The spray tank of our drone is polyethylene, 3 mm thick, and has a 25 mm hole in its sump. We need the fitting that brings the liquid out there and carries the pump block, 300 a year.

Measured outward from the tank's wall, these parts follow whatever base you give it: a threaded lock ring, 12 mm thick; a flat rubber gasket with a 23.5 mm bore, 1.6 mm thick when squeezed; then the pump block, with a port M26 × 1.5, 14 mm deep. The ring lets the block be set at any angle and then tightened. The gasket must seal on the fitting itself, so that nothing creeps along the thread.

A suction screen with a 17.8 mm collar is pushed through from outside, right into the tank. Block and pumps weigh about 1 kg, centred some 40 mm from the wall, and landings reach 3 g. The joint with the tank must never weep, whatever is in it.

Polyethylene can't be glued reliably, but it welds to itself. So the outlet is HDPE as well, turned from rod and spun on to the tank. A spigot of 24.6 mm centres it in the hole, and a flange of 36 mm diameter gives the weld its area.

Beyond the 4 mm flange stands a stud M26 × 1.5, 26.6 mm long. That passes the ring and the squeezed gasket and goes 13 mm into the 14 mm port, so it never bottoms.

Where the gasket lies, the thread is interrupted by a plain land of 23.9 mm diameter, from 11.5 to 16 mm above the flange. The gasket grips it there and closes the path along the thread.

The 18 mm bore passes the screen's collar with 0.1 mm all round. The weakest section is the thread's relief at the flange, at 900 mm³. The pumps at 3 g bend it with 1 × 9.81 × 3 × 0.036 = 1.1 N·m, about 1.2 MPa.

The model, in build123d:

```python
"""Tank outlet."""

import math
from functools import cache
from build123d import *

STALK_THREAD = 24
FEED_THREAD = 45
G18, G14 = 9.73, 13.16  # G1/8 and G1/4 pipe threads
TANK_WALL = 3
CAP_PITCH = 6
CAP_RELIEF = 5
OUTLET_THREAD = 26
OUTLET_BORE = 18
OUTLET_FLANGE = 4
PORT_DEPTH = 14
RING_T = 12
PITCH = {3: 0.5, 4: 0.7, 5: 0.8, 6: 1, 8: 1.25, 10: 1.5, 12: 1.5, G18: 0.907, G14: 1.337, STALK_THREAD: 1.5, OUTLET_THREAD: 1.5, FEED_THREAD: 1.5}
ON_BASE = (Align.CENTER, Align.CENTER, Align.MIN)


def tan(angle):
    return math.tan(math.radians(angle))


def facing(at, way):
    """A place whose Z points along way."""
    return Location(Plane(at, z_dir=way))


def rod(at, along, d, length, mode=Mode.ADD, draft=0):
    """A cylinder, or a cone that narrows by its draft, on the piece being built."""
    with Locations(facing(at, along)):
        if draft:
            Cone(d / 2, d / 2 - length * tan(draft), length, align=ON_BASE, mode=mode)
        else:
            Cylinder(d / 2, length, align=ON_BASE, mode=mode)


def drill(bores):
    """Holes in the piece being built; a blind thread has three pitches of pilot hole behind it."""
    for bore in bores:
        rod(bore.at, bore.along, bore.d, bore.depth, Mode.SUBTRACT)
        if bore.kind == "tap":
            rod(bore.at, bore.along, bore.d - PITCH[bore.d], bore.depth + 3 * PITCH[bore.d], Mode.SUBTRACT)
        if bore.sink:
            rod(bore.at, bore.along, bore.sink, (bore.sink - bore.d) / 2 + 0.2, Mode.SUBTRACT, draft=45)


def outline(points):
    """A face through (x, y) corners; a third number rounds that corner."""
    turning = sum(a[0] * b[1] - a[1] * b[0] for a, b in zip(points, [*points[1:], points[0]]))
    with BuildSketch() as face:
        Polygon(*[tuple(p[:2]) for p in points][:: 1 if turning > 0 else -1], align=None)
        for x, y, radius in (p for p in points if len(p) > 2):
            fillet(face.vertices().sort_by_distance((x, y, 0))[0], radius)
    return face.sketch


def turned(profile):
    """Revolves (radius, z) corners about Z, on the piece being built."""
    with BuildSketch(Plane.XZ) as section:
        add(outline(profile))
    revolve(section.sketch, axis=Axis.Z)


def lathe_piece(profile, bores=()):
    with BuildPart() as piece:
        turned(profile)
        drill(bores)
    return piece.part


def stud(d, start, end):
    """The (radius, z) corners of a male thread from its shoulder to its tip: relief, crest and lead-in."""
    way, pitch = math.copysign(1, end - start), PITCH.get(d, CAP_PITCH)
    root, relief = d / 2 - 0.7 * pitch, 2 * pitch if pitch < 2 else CAP_RELIEF
    return [(root, start), (root, start + way * relief), (d / 2, start + way * relief), (d / 2, end - way * 0.7 * pitch), (root, end)]


PORT_GASKET = 1.6
INLET_L = RING_T + PORT_GASKET + PORT_DEPTH - 1
STUD_ROOT, LAND = OUTLET_THREAD / 2 - 0.7 * PITCH[OUTLET_THREAD], (0.5 - RING_T, -4 - RING_T)
INLET_STUD = [*stud(OUTLET_THREAD, 0, -INLET_L)[:3], (OUTLET_THREAD / 2, LAND[0]), (STUD_ROOT, LAND[0]), (STUD_ROOT, LAND[1]), (OUTLET_THREAD / 2, LAND[1]), *stud(OUTLET_THREAD, 0, -INLET_L)[3:]]
OUTLET_PROFILE = [(OUTLET_BORE / 2, -TANK_WALL), (12.3, -TANK_WALL), (12.3, 0), (18, 0), (18, OUTLET_FLANGE),
                  *[(r, OUTLET_FLANGE - z) for r, z in INLET_STUD], (OUTLET_BORE / 2, OUTLET_FLANGE + INLET_L)]


@cache
def make_tank_outlet():
    return lathe_piece(OUTLET_PROFILE)


result = make_tank_outlet()
```
